Please design the rear half of a small unmanned aeroplane's round body. Distances run aft from the nose, heights from the body's centre line.

- Front half: ends at 465, outer radius 62.2, skin 0.8 mm.
- Fins: an 8 mm carbon spar at 785 and a 5 mm pin at 700 on each side, rising at 32.5° from the centre line. Each fin brings 4 N m at the skin. On each side three 3 mm motor leads and a flat servo lead leave beside them at 742, through a 28 × 12 mm slot.
- Wing: a 10 mm sleeve crosses at 515, 7 up. A 7.9 × 2.6 mm plug passes each side at 490, 9 up.
- Landing: a 50 × 18 × 5 mm foam pad under the belly at 495, backed inside by a plate.
- Propellers: two 178 mm discs at 899, centred 106 out and 70 up. Keep 12 mm clear.
- Cooling air: 290 mm² out at the tail.

It ends before 950. Four a year, and light: it's all behind the balance point.

The fins' bending is the main load, and a thin skin can't take it at a point. So two 1.2 mm webs cross the body at 700 and 785, each with a pair of sockets at 32.5°. The spar sockets are about 27 mm long, bored 8.3 mm for glue. Elsewhere the skin is only 0.8 mm, with one stiffening hoop at 590.

Sintered PA12 makes webs, sockets and skin in one piece without a mould, which four a year would never repay.

The body narrows to 62 mm across and droops by 20 mm at the tail, which leaves the propellers at least 15 mm. At the front an 8 mm spigot, 1.2 mm thick, slips into the other half with 0.15 mm for glue. The foam pad gets a 2 mm thick bed. Three 28 × 4 mm slots in the end face let out the air, about 325 mm² in all.

The part in FreeCAD (millimetres):

```python
"""Pod rear.

It is drawn with its origin at the nose, on the centre line: x forward, so that distances aft are negative, and z up.
The last line turns the finished piece to lie across the diagonal of the powder bed.
"""

import math
import FreeCAD as App
import Part
from FreeCAD import Vector

WALL = 0.8  # printed skins and ribs
END_RIB = 1.2  # ribs that are glued or screwed to
GLUE = 0.15  # bond line
POD_LENGTH, POD_R = 917, 65
NOSE_LENGTH, NOSE_POWER = 316, 0.42  # an ellipse would be 0.5
NOSE_DROOP, NOSE_DROOP_LENGTH = 8, 220
TAIL_R, TAIL_POWER, TAIL_DROOP, TAIL_ROUND = 31, 1.8, 20, 8  # slim and low, 15 clear of the propellers
POD_STATIONS = (0.1, 1, 3, 7, 14, 25, 40, 60, 85, 115, 150, 190, 235, 285, 340, 400, 465, 535, 610, 685, 760, 835, POD_LENGTH)
POD_SEAM, POD_LAP = -465, 8  # two halves to suit the powder bed
POD_HOOPS, HOOP_DEPTH = (-274, -590), 2.2  # stiffening rings
FRAME_RIM, FRAME_TIE, FRAME_POST = 4, 5, 6  # webs in the rear pod that carry the sockets of the fins
SKID_WIDTH = 18
MAIN_SKID = (-495, 0.3)
CUSHION_SIZE = (50, SKID_WIDTH, 5)
BED_THICK = 2
REAR_X = -515
REAR_Z = 7
REAR_D = 7.8
SLEEVE_WALL = 1
SLEEVE_PLAY = 0.2
REAR_SLEEVE_D = REAR_D + SLEEVE_PLAY + 2 * SLEEVE_WALL
PLUG_X = -490
PLUG_Z = 9
PLUG_HOLE = 9
FIN_ANGLE = 32.5
FIN_SPAR_X = -785
FIN_SPAR_D = 8
FIN_PIN_X = -700
FIN_PIN_D = 5
SOCKET_FLOOR = 10  # spar and pin start this far from the pod's centre line
DUCT_X, DUCT_SIZE = -742, (28, 12)  # cable way from pod to nacelle

X_AXIS, Y_AXIS, Z_AXIS = Vector(1, 0, 0), Vector(0, 1, 0), Vector(0, 0, 1)


def pod_ring(x):
    """Height of the centre, and radius, of the pod at x."""
    aft = -x
    nose = 1 - (1 - min(aft, NOSE_LENGTH) / NOSE_LENGTH) ** 2
    tail = max(aft - NOSE_LENGTH, 0) / (POD_LENGTH - NOSE_LENGTH)
    droop = NOSE_DROOP * max(1 - aft / NOSE_DROOP_LENGTH, 0) ** 2 + TAIL_DROOP * (max(POD_SEAM - x, 0) / (POD_LENGTH + POD_SEAM)) ** 2
    return -droop, POD_R * nose**NOSE_POWER - (POD_R - TAIL_R) * tail**TAIL_POWER


def keel(x):
    level, radius = pod_ring(x)
    return level - radius


def section(x, level):
    """The place of a section across the pod: its z is forward, its x is down."""
    return App.Placement(Vector(x, 0, level), App.Rotation(Y_AXIS, 90))


def pod_body(inset=0.0):
    """The pod as a solid, inset from its skin."""
    rings = []
    for aft in POD_STATIONS:
        level, radius = pod_ring(-aft)
        slope = math.atan((pod_ring(-aft - 0.01)[1] - radius) / 0.01)
        x = -aft - inset * math.sin(slope) if aft < POD_LENGTH else inset - aft
        ring = Part.Wire(Part.makeCircle(max(radius - inset * math.cos(slope), 1)))
        rings.append(ring.transformed(section(x, level).toMatrix()))
    body = Part.makeLoft(rings, True, False, False, 8)
    tail_edge = min(body.Edges, key=lambda e: e.CenterOfMass.x)
    return body.makeFillet(TAIL_ROUND - inset, [tail_edge])


def skid_bed(x, depth):
    """The place of a skid's foam pad, along the keel; z points into the pod."""
    pitch = math.degrees(math.atan(keel(x - 0.5) - keel(x + 0.5)))
    return App.Placement(Vector(x, 0, keel(x) + depth), App.Rotation(Y_AXIS, pitch))


MAIN_BED = skid_bed(*MAIN_SKID)
FINS = {"left": App.Rotation(X_AXIS, FIN_ANGLE), "right": App.Rotation(X_AXIS, 180 - FIN_ANGLE)}
OUTWARD = App.Rotation(X_AXIS, -90)  # z points along y
POD_NEST = App.Placement(Vector(), App.Rotation(Z_AXIS, 45) * App.Rotation(Y_AXIS, -40))
SPIGOT_R = pod_ring(POD_SEAM)[1] - WALL - GLUE


def disc(x, level, radius):
    """A disc across the pod, as thick as an end rib."""
    return Part.makeCylinder(radius, END_RIB).transformed(section(x - END_RIB / 2, level).toMatrix())


def fin_rod(fin, x, start, radius):
    """A rod that runs out along a fin, from start off the pod's centre line."""
    return Part.makeCylinder(radius, POD_R, fin.multVec(Vector(x, start, 0)), fin.multVec(Y_AXIS))


def slot(length, width, height):
    """A bar with round ends, along x, standing on the XY plane."""
    r = width / 2
    c = length / 2 - r
    outline = [
        Part.LineSegment(Vector(-c, -r, 0), Vector(c, -r, 0)),
        Part.Arc(Vector(c, -r, 0), Vector(c + r, 0, 0), Vector(c, r, 0)),
        Part.LineSegment(Vector(c, r, 0), Vector(-c, r, 0)),
        Part.Arc(Vector(-c, r, 0), Vector(-c - r, 0, 0), Vector(-c, -r, 0)),
    ]
    return Part.Face(Part.Wire([g.toShape() for g in outline])).extrude(Vector(0, 0, height))


def hoop(x):
    """A stiffening ring of the pod, as what it takes from the room."""
    level, radius = pod_ring(x)
    return disc(x, level, 2 * POD_R).cut(disc(x, level, radius - WALL - HOOP_DEPTH))


def skid_room(bed):
    length, width, thick = CUSHION_SIZE
    room = Part.makeBox(length + 1, width + 1, thick, Vector(-(length + 1) / 2, -(width + 1) / 2, -thick))
    return room.transformed(bed.toMatrix())


def pylon_frame(x, diameter):
    """A web across the pod with a socket for each fin's spar or pin, as what it takes from the room."""
    level, radius = pod_ring(x)
    back = x - END_RIB / 2
    high = diameter / 2 + 3
    rise, run = 2 * POD_R * math.sin(math.radians(FIN_ANGLE)), 2 * POD_R * math.cos(math.radians(FIN_ANGLE))
    points = [(0, high), (-run, high + rise), (-run, -FRAME_TIE), (run, -FRAME_TIE), (run, high + rise), (0, high)]
    arms = Part.Face(Part.makePolygon([Vector(back, y, z) for y, z in points])).extrude(Vector(END_RIB, 0, 0))
    post = Part.makeBox(END_RIB, FRAME_POST, 2 * POD_R, Vector(back, -FRAME_POST / 2, -2 * POD_R))
    windows = disc(x, level, radius - WALL - FRAME_RIM).cut(arms).cut(post)

    frame = disc(x, 0, 2 * POD_R)
    for window in windows.Solids:
        corners = [e for e in window.Edges if e.BoundBox.XLength > END_RIB / 2]
        frame = frame.cut(window.makeFillet(3, corners))
    for fin in FINS.values():
        frame = frame.fuse(fin_rod(fin, x, SOCKET_FLOOR - END_RIB, diameter / 2 + GLUE + 1))
    return frame


def tail_ways(fin):
    """Holes for a fin's spar and pin, and the cable way between them."""
    ways = []
    for x, diameter in ((FIN_SPAR_X, FIN_SPAR_D), (FIN_PIN_X, FIN_PIN_D)):
        ways.append(fin_rod(fin, x, SOCKET_FLOOR, diameter / 2 + GLUE))
    place = App.Placement(fin.multVec(Vector(DUCT_X, SOCKET_FLOOR, 0)), fin * OUTWARD)
    ways.append(slot(*DUCT_SIZE, POD_R).transformed(place.toMatrix()))
    return ways


room = pod_body(WALL)
room = room.cut(hoop(POD_HOOPS[1]))
room = room.cut(pylon_frame(FIN_PIN_X, FIN_PIN_D))
room = room.cut(pylon_frame(FIN_SPAR_X, FIN_SPAR_D))

pod = pod_body()
pod = pod.cut(Part.makeBox(-POD_SEAM, 4 * POD_R, 4 * POD_R, Vector(POD_SEAM, -2 * POD_R, -2 * POD_R)))
pod = pod.cut(room)

# spigot
front, inside, root = POD_SEAM + POD_LAP, SPIGOT_R - 1.2, SPIGOT_R + WALL / 2
points = [
    (front, inside),
    (front, SPIGOT_R - 0.4),
    (front - 1, SPIGOT_R),
    (POD_SEAM - 0.5, SPIGOT_R),
    (POD_SEAM - 0.5, root),
    (POD_SEAM - 3, root),
    (POD_SEAM - 3, inside),
    (front, inside),
]
spigot = Part.Face(Part.makePolygon([Vector(x, 0, z) for x, z in points])).revolve(Vector(), X_AXIS, 360)
pod = pod.fuse(spigot)

bed_length = CUSHION_SIZE[0] + 2
bed = Part.makeBox(bed_length, SKID_WIDTH, BED_THICK, Vector(-bed_length / 2, -SKID_WIDTH / 2, 0))
pod = pod.fuse(bed.transformed(MAIN_BED.toMatrix()))
pod = pod.cut(skid_room(MAIN_BED))

pod = pod.cut(Part.makeCylinder(REAR_SLEEVE_D / 2 + GLUE, 3 * POD_R, Vector(REAR_X, -1.5 * POD_R, REAR_Z), Y_AXIS))
pod = pod.cut(Part.makeCylinder(PLUG_HOLE / 2, 3 * POD_R, Vector(PLUG_X, -1.5 * POD_R, PLUG_Z), Y_AXIS))  # aileron leads
for fin in FINS.values():
    for way in tail_ways(fin):
        pod = pod.cut(way)
for rise in (-9, 0, 9):
    place = App.Placement(Vector(-POD_LENGTH - 2 * WALL, 0, rise - TAIL_DROOP), App.Rotation(Vector(1, 1, 1), 120))
    pod = pod.cut(slot(28, 4, 4 * WALL).transformed(place.toMatrix()))  # air outlet
pod = pod.removeSplitter()

result = pod.transformed(POD_NEST.toMatrix())
Part.show(result)
```
